- Display head of a splash-proof (IP54) caliper, screwed on its slider. Datum: x = 0 moving jaw face, y = 0 beam centre, z = 0 beam back.
- Beam, 16 mm wide, passes through below z = 4.5; jaws leave at the left.
- Slider, inside the skirt: y = ±13, as far as x = 61, top z = 4.05. Wear strips of 0.61 mm lie between it and the board.
- Board: z = 4.66 to 5.46. Gasket on it: 0.8 mm, to be squeezed 20%.
- M1.6 screws from behind, y = ±10.8: x = 4, 35.5 (slider), 20.25 (board). Roller bracket: (41, −15.7), (50, −18.6), top z = 3.5.
- Display 33 x 15 x 2 at (18.9, 0.5), under a 1 mm window.
- Buttons 6.4 x 3, ears 6.8 x 3.2 x 0.8, at (14, 11.2), (14, −10.2), (26.5, −10.2); 0.5 mm travel.
- Cell 20 x 3.2 at (48.8, −5.4); cover 1.3 mm thick, screwed at (57.5, 10.8), 1 mm O-ring on a 19.2 mm groove.
- Plus contact, a sprung blade at the cell's rim: x = 47 to 60, y = 3.5 to 6.5, up to z = 9.4.
- Wipers 1.1 x 16.2 at both ends.
- Upper-edge access at z = 1.8: lock screw x = 31, set screws x = 8, 54.
- Front below z = 14. Dies without slides. 8,000 a year.

Zinc, hot-chamber die-cast, gives thin walls and metal for the eight M1.6 threads; it is chrome-plated and then tapped, since a layer of only 0.01 mm would take 0.04 mm off a thread's pitch diameter, and M1.6 can have as little as 0.02 mm to spare.

The gasket sets the inner ledge: 0.64 mm above the board, at z = 6.1, it squeezes the 0.8 mm mat by 20%. The front is at z = 13.1. Between window and display stays a 1.5 mm frame, which the glass bears on. Button ears sit in pockets 8 mm long under the front, so they can't come out.

With no slides allowed, every opening has to draw straight. The ways for beam, jaws, lock screw and set screws are all open at the skirt's rim. Outer walls have 1° of draft and the main cavity 2°, so the skirt grows from 0.9 mm at the rim to about 1 mm at the ledge. Pockets behind the thick places keep the walls even.

The cell's bay flares at its mouth to lead the O-ring in, and squeezes it 20%. Seven shallow flutes along the upper edge give the fingers a grip.

The model, in FreeCAD:

```python
"""Housing."""

import FreeCAD as App
import Part
from FreeCAD import Vector
from math import atan2, cos, degrees, radians, sin, sqrt, tan

BEAM_W = 16
BEAM_T = 4
EDGE = BEAM_W / 2
RAIL_TOP = BEAM_T + 0.05
GIB_WALL = EDGE + 1
SCREW_Y, HOUSING_X, BOARD_X, COVER_X = 10.8, (4, 35.5), 20.25, 57.5
HOUSING_SCREWS = [(x, y) for x in HOUSING_X for y in (-SCREW_Y, SCREW_Y)]
BOARD_SCREWS = [(BOARD_X, y) for y in (-SCREW_Y, SCREW_Y)]
COVER_SCREW = (COVER_X, SCREW_Y)
SCREW_D = 1.6
SCREW_PITCH = 0.35
CLEAR_D = 1.8
WEAR_T = 0.61
LOCK_X, LOCK_Z = 31, 1.8
GIB_SPAN = 46
GIB_X = (LOCK_X - GIB_SPAN / 2, LOCK_X + GIB_SPAN / 2)
NOTCHES = [(LOCK_X, 3.6), (GIB_X[1], 2.4)]  # places and widths of the ways through the skirt for lock and rear gib screw
SUPPORT_T = 3
SUPPORT_SCREWS = [(41, -15.7), (50, -18.6)]
SUPPORT_Z = (BEAM_T - SUPPORT_T) / 2
BOARD_Z, BOARD_T = RAIL_TOP + WEAR_T, 0.8
DECK = BOARD_Z + BOARD_T
MAT_T, SQUEEZE = 0.8, 0.2
LEDGE = DECK + MAT_T * (1 - SQUEEZE)
SKIRT, CEILING, TOP = -1.5, 10.6, 13.1
GATEWAY = BOARD_Z + 0.1  # the skirt is open below this for beam and jaws
HEAD_LEFT, HEAD_LOW, BELLY_X, BELLY_R, BELLY_ARC = -1.4, -14.1, 14, 59, 40.5
CROWN = [(66.2, 14), (32, 15.1), (HEAD_LEFT, 14)]
HIP = (60, -15.5)
END_LEAN = degrees(atan2(CROWN[0][0] - HIP[0], CROWN[0][1] - HIP[1]))
END_X = HIP[0] - HIP[1] * tan(radians(END_LEAN))
HEAD_R = {"left": 3.2, "right": 4.5, "hip": 15, "thumb": 6, "edge": 1.5}
FLUTE_X, FLUTE_PITCH, FLUTES, FLUTE_R, FLUTE_D = 14.3, 6.7, 7, 4, 0.3  # finger grip along the crown
SKIRT_T, DRAFT_OUT, DRAFT_IN, DRAFT_POCKET = 0.9, 1, 2, 3
BOSS_D = 3
TAP_DEPTH = 4.5
TAP_RUNOUT = 0.6
SKIRT_GAPS = [[(-5, -20), (20, -20), (20, 0), (-5, 0)],
              [(-5, -20), (10, -20), (10, 20), (-5, 20)],
              [(54, -17), (70, -17), (70, GIB_WALL), (54, GIB_WALL)]]  # ways for jaws, front gib screw, beam and roller support
SHELF = [(56.9, -13.2), (60, -13.2), (60.6, -9), (59.4, -9)]  # backs the board over the end of the lower wear strip
CORINGS = [[(23, 9.6, 1), (32.8, 9.6, 1), (32.8, 12.9, 1), (23, 12.9, 1)],
           [(38.3, 2.5, 1), (43.5, 6, 2), (43.5, 9.4, 0.8), (54.5, 9.4, 1), (54.5, 12.6, 1), (38.3, 12.6, 1)],
           [(31.4, -12.6, 0.8), (33.7, -12.6, 0.8), (33.7, -8.4, 0.8), (31.4, -8.4, 0.8)],
           [(31.5, -13.4, 0.65), (38.8, -13.4, 0.8), (38.8, -17.6, 0.8)],
           [(43.3, -15.4, 0.8), (45.5, -17, 2), (56.5, -17, 1), (51.8, -25, 4), (43.3, -20.1, 1)]]  # pockets that keep the casting's walls even
VIEW_X, VIEW_L, VIEW_W = 18.9, 30.6, 12
PANE_LEFT, PANE_LOW, PANE_T, PANE_R = 1.3, -8, 1, 0.9
PANE_TOP = [(39.9, 9.2), (20, 9.2), (PANE_LEFT, 7.9)]
PANE_SIDE = [(35.9, PANE_LOW), (36.8, -0.4), PANE_TOP[0]]
LCD_Y = 0.5
LCD_L = 33
LCD_W = 15
KEYS = [(14, 11.2), (14, -10.2), (26.5, -10.2)]
KEY_L = 6.4
KEY_W = 3
KEY_DRAFT = 1.5
KEY_POCKET_L = 8
EARS_W = 3.2
EARS_T = 0.8
KEY_PLAY = 0.2
DOME_H = 2.3
KEY_PRELOAD = 0.15
KEY_Z = DECK + DOME_H - KEY_PRELOAD
WIPER_L = 16.2
WIPER_SEAT_W, WIPER_SEAT_H = 1, 1.2  # the slot in the housing that grips a wiper
WIPER_IN = SKIRT_T + 0.3 + WIPER_SEAT_W / 2  # from the housing's outline
WIPERS = [(HEAD_LEFT + WIPER_IN, 0), (END_X - WIPER_IN / cos(radians(END_LEAN)), -END_LEAN)]  # places and turns
DROP, DROP_R, DROP_ARC, DROP_TIP = (49.5, -5.4), 12.3, 165, (58.4, 16)
COVER_T = 1.3
NICK_L, NICK_D, NICK_H = 6, 1.3, 1  # nail notch under the cover's open edge
COVER_Z = TOP - COVER_T
CELL = (48.8, -5.4)
CELL_D = 20
BAY_D = CELL_D + 0.3
BAY_MOUTH = CELL_D + 0.9
BAY_LEAD = 0.6
POST_D, POST_Z = 3.4, 6.6  # the cover's screw post
BLADE_H = 4.2
BLADE_ROOM = [(45.5, 2.5, 1), (60.6, 2.5, 1), (60.6, 7.9, 1), (45.5, 7.9, 1)]

ORIGIN, X_AXIS, Z_AXIS = Vector(0, 0, 0), Vector(1, 0, 0), Vector(0, 0, 1)


def clearance(side, point):
    """How far the point lies to the left of a line or arc, and the unit vector that way."""
    if len(side) == 2:
        along = (side[1] - side[0]).normalize()
        away = Vector(-along.y, along.x, 0)
        return away.dot(point - side[0]), away
    start, middle, end = side
    circle = Part.Circle(start, middle, end)
    turn = 1 if (middle - start).cross(end - middle).z > 0 else -1
    spoke = point - circle.Center
    return turn * (circle.Radius - spoke.Length), spoke * (-turn / spoke.Length)


def rounding(before, after, radius):
    """The start, middle and end of the arc that rounds the corner between two sides."""
    corner = after[0]
    a, b = clearance(before, corner)[1], clearance(after, corner)[1]
    r = radius if a.cross(b).z > 0 else -radius
    centre = corner
    # Newton steps to the point that is one radius away from both sides
    for _ in range(12):
        (d, a), (e, b) = clearance(before, centre), clearance(after, centre)
        d, e = r - d, r - e
        centre = centre + Vector(d * b.y - e * a.y, e * a.x - d * b.x, 0) * (1 / a.cross(b).z)
    return [centre - a * r, centre + (corner - centre).normalize() * radius, centre - b * r]


def outline(sides, radii=None):
    """A closed outline of lines and three-point arcs; each radius rounds the corner where its side starts."""
    sides = [[Vector(x, y, 0) for x, y in side] for side in sides]
    pieces = []
    for n, radius in enumerate(radii or [0] * len(sides)):
        if radius:
            arc = rounding(sides[n - 1], sides[n], radius)
            sides[n - 1][-1], sides[n][0] = arc[0], arc[2]
            pieces.append(arc)
        pieces.append(sides[n])
    return Part.Wire([(Part.Arc(*p) if len(p) == 3 else Part.LineSegment(*p)).toShape() for p in pieces])


def plate(corners):
    """A flat outline through (x, y) corners; a third number rounds that corner."""
    points = [c[:2] for c in corners]
    sides = list(zip(points, points[1:] + points[:1]))
    return outline(sides, [c[2] if len(c) == 3 else 0 for c in corners])


def window(length, width, *radius):
    """A centred rectangle, with rounded corners if a radius is given."""
    x, y = length / 2, width / 2
    return plate([(-x, -y, *radius), (x, -y, *radius), (x, y, *radius), (-x, y, *radius)])


def slot(length, width):
    """A centred slot with round ends."""
    r = width / 2
    x = length / 2 - r
    return outline([
        [(-x, -r), (x, -r)],
        [(x, -r), (x + r, 0), (x, r)],
        [(x, r), (-x, r)],
        [(-x, r), (-x - r, 0), (-x, -r)],
    ])


def offset(wire, distance):
    """The outline grown by the distance, or shrunk if that is negative."""
    return wire.makeOffset2D(distance).Wires[0]


def ruled(wide, narrow, start, end):
    """A block from one outline at height start to another at height end."""
    sections = [wide.translated(Vector(0, 0, start)), narrow.translated(Vector(0, 0, end))]
    return Part.makeLoft(sections, True, True)


def drafted(wire, start, end, angle, radius=0):
    """A block on the outline that narrows from height start to height end; radius rounds its top edge."""
    narrow = offset(wire, -abs(end - start) * tan(radians(angle)))
    block = ruled(wire, narrow, start, end)
    if radius:
        top = max(block.Faces, key=lambda f: f.CenterOfMass.z)
        block = block.makeFillet(radius, top.Edges)
    return block


def cone(x, y, z, bottom, top, height):
    """An upright cone that stands on (x, y, z)."""
    return Part.makeCone(bottom, top, height, Vector(x, y, z))


def head_outline():
    def belly(angle):
        a = radians(angle)
        return BELLY_X + BELLY_R * sin(a), HEAD_LOW - BELLY_R * (1 - cos(a))

    thumb = belly(BELLY_ARC)
    low = (HEAD_LEFT, HEAD_LOW)
    sides = [
        CROWN,
        [CROWN[2], low],
        [low, belly(0)],
        [belly(0), belly(BELLY_ARC / 2), thumb],
        [thumb, HIP],
        [HIP, CROWN[0]],
    ]
    return outline(sides, [HEAD_R["right"], HEAD_R["left"], HEAD_R["left"], 0, HEAD_R["thumb"], HEAD_R["hip"]])


def head_body():
    """The outer form that housing and battery cover share."""
    return drafted(head_outline(), SKIRT, TOP, DRAFT_OUT, HEAD_R["edge"])


def teardrop(inset=0):
    """The battery cover's seat; it runs out past the housing's right-hand edge."""
    x, y = DROP

    def bowl(angle, r):
        a = radians(-90 - angle)
        return x + r * cos(a), y + r * sin(a)

    # heading of the outline where it reaches the tip
    end = bowl(DROP_ARC, DROP_R)
    heading = 2 * atan2(DROP_TIP[1] - end[1], DROP_TIP[0] - end[0]) - radians(180 - DROP_ARC)
    tip = (DROP_TIP[0] + inset * sin(heading), DROP_TIP[1] - inset * cos(heading))
    r = DROP_R - inset
    # the second arc leaves the bowl tangentially
    end = bowl(DROP_ARC, r)
    dx, dy = tip[0] - end[0], tip[1] - end[1]
    bulge = tan((atan2(dy, dx) - radians(180 - DROP_ARC)) / 2) / 2
    middle = ((end[0] + tip[0]) / 2 + bulge * dy, (end[1] + tip[1]) / 2 - bulge * dx)
    low, right = (x, y - r), x + 2 * DROP_R
    return outline([
        [low, bowl(DROP_ARC / 2, r), end],
        [end, middle, tip],
        [tip, (right, tip[1])],
        [(right, tip[1]), (right, y - r)],
        [(right, y - r), low],
    ])


def pane_outline():
    low = (PANE_LEFT, PANE_LOW)
    return outline([PANE_SIDE, PANE_TOP, [PANE_TOP[2], low], [low, PANE_SIDE[0]]], [PANE_R] * 4)


def housing_front():
    """The housing with all that is sunk into its front."""
    front = head_body()
    front = front.cut(ruled(teardrop(), teardrop(COVER_T * tan(radians(DRAFT_POCKET))), TOP, COVER_Z))
    front = front.cut(drafted(pane_outline(), TOP, TOP - PANE_T, DRAFT_POCKET))
    view = drafted(window(VIEW_L, VIEW_W, 0.5), TOP - PANE_T, CEILING, DRAFT_POCKET)
    front = front.cut(view.translated(Vector(VIEW_X, 0, 0)))
    front = front.cut(cone(*CELL, LEDGE, BAY_D / 2, BAY_MOUTH / 2, COVER_Z - LEDGE))
    # lead-in for the O-ring
    front = front.cut(
        cone(*CELL, COVER_Z - 2 * BAY_LEAD, BAY_MOUTH / 2 - BAY_LEAD / 2, BAY_MOUTH / 2 + BAY_LEAD / 2, 2 * BAY_LEAD)
    )
    nick = drafted(window(2 * NICK_D, NICK_L, 0.8), COVER_Z, COVER_Z - NICK_H, DRAFT_POCKET)
    front = front.cut(nick.rotated(ORIGIN, Z_AXIS, -END_LEAN).translated(Vector(END_X, 0, 0)))
    crown = Part.Circle(*[Vector(x, y, 0) for x, y in CROWN])
    centre, crown_r = crown.Center, crown.Radius
    for n in range(FLUTES):
        x = FLUTE_X + n * FLUTE_PITCH
        y = centre.y + sqrt(crown_r**2 - (x - centre.x) ** 2)
        front = front.cut(
            cone(x, y + FLUTE_R - FLUTE_D, SKIRT, FLUTE_R, FLUTE_R + (TOP - SKIRT) * tan(radians(DRAFT_OUT)), TOP - SKIRT)
        )
    return front.cut(cone(*COVER_SCREW, POST_Z - 0.2, POST_D / 2 - 0.05, POST_D / 2 + 0.15, COVER_Z - POST_Z + 0.2))


def display_pocket():
    return window(LCD_L + 0.7, LCD_W + 0.7, 0.5)


SUPPORT_POSTS = [(x, y, SUPPORT_Z + SUPPORT_T) for x, y in SUPPORT_SCREWS]
HOUSING_TAPS = [*((x, y, DECK) for x, y in HOUSING_SCREWS + BOARD_SCREWS), *SUPPORT_POSTS]


def blind_tap(depth):
    pilot = (SCREW_D - SCREW_PITCH) / 2
    runout = Part.makeCylinder(pilot, depth + TAP_RUNOUT)
    return Part.makeCylinder(SCREW_D / 2, depth).fuse(runout).removeSplitter()


drilled = True

housing = housing_front()
housing = housing.cut(drafted(offset(head_outline(), -SKIRT_T), SKIRT, LEDGE, DRAFT_IN))
for gap in SKIRT_GAPS:
    housing = housing.cut(drafted(plate(gap), SKIRT, GATEWAY, DRAFT_POCKET))
for coring in CORINGS:
    housing = housing.cut(drafted(plate(coring), LEDGE, CEILING + 0.2, DRAFT_POCKET, 0.35))
housing = housing.cut(drafted(display_pocket(), LEDGE, CEILING, DRAFT_POCKET).translated(Vector(VIEW_X, LCD_Y, 0)))
housing = housing.cut(drafted(plate(BLADE_ROOM), LEDGE, DECK + BLADE_H + 0.1, DRAFT_POCKET, 0.35))

for x, width in NOTCHES:
    half, crown = width / 2, LOCK_Z + width / 2
    notch = plate([(x - half - 0.3, SKIRT), (x + half + 0.3, SKIRT), (x + half, crown, half - 0.3), (x - half, crown, half - 0.3)])
    way = Part.Face(notch).extrude(Vector(0, 0, EDGE))
    housing = housing.cut(way.rotated(ORIGIN, X_AXIS, 90).translated(Vector(0, SCREW_Y + EDGE, 0)))

key_pocket = drafted(window(KEY_POCKET_L, EARS_W + 2 * KEY_PLAY, 1.2), LEDGE, KEY_Z + EARS_T, DRAFT_IN)
key_slot = drafted(slot(KEY_L + KEY_PLAY, KEY_W + KEY_PLAY), KEY_Z + EARS_T, TOP, KEY_DRAFT)
for x, y in KEYS:
    housing = housing.cut(key_pocket.translated(Vector(x, y, 0))).cut(key_slot.translated(Vector(x, y, 0)))

for x, y in [*HOUSING_SCREWS, *BOARD_SCREWS, COVER_SCREW]:
    housing = housing.fuse(cone(x, y, DECK, BOSS_D / 2, BOSS_D / 2 + 0.05, LEDGE - DECK))
shelf = Part.Face(plate(SHELF)).extrude(Vector(0, 0, LEDGE - DECK))
housing = housing.fuse(shelf.translated(Vector(0, 0, DECK)))
for post in SUPPORT_POSTS:
    housing = housing.fuse(cone(*post, POST_D / 2, POST_D / 2 + 0.25, CEILING + 0.5 - SUPPORT_Z - SUPPORT_T))

wiper_seat = drafted(window(WIPER_SEAT_W, WIPER_L + 0.2), LEDGE, LEDGE + WIPER_SEAT_H, DRAFT_IN)
for x, turn in WIPERS:
    housing = housing.cut(wiper_seat.rotated(ORIGIN, Z_AXIS, turn).translated(Vector(x, 0, 0)))

if drilled:
    for place in HOUSING_TAPS:
        housing = housing.cut(blind_tap(TAP_DEPTH).translated(Vector(*place)))
    housing = housing.cut(Part.makeCylinder(CLEAR_D / 2, POST_Z - DECK, Vector(*COVER_SCREW, DECK)))

result = housing.removeSplitter()
Part.show(result)
```
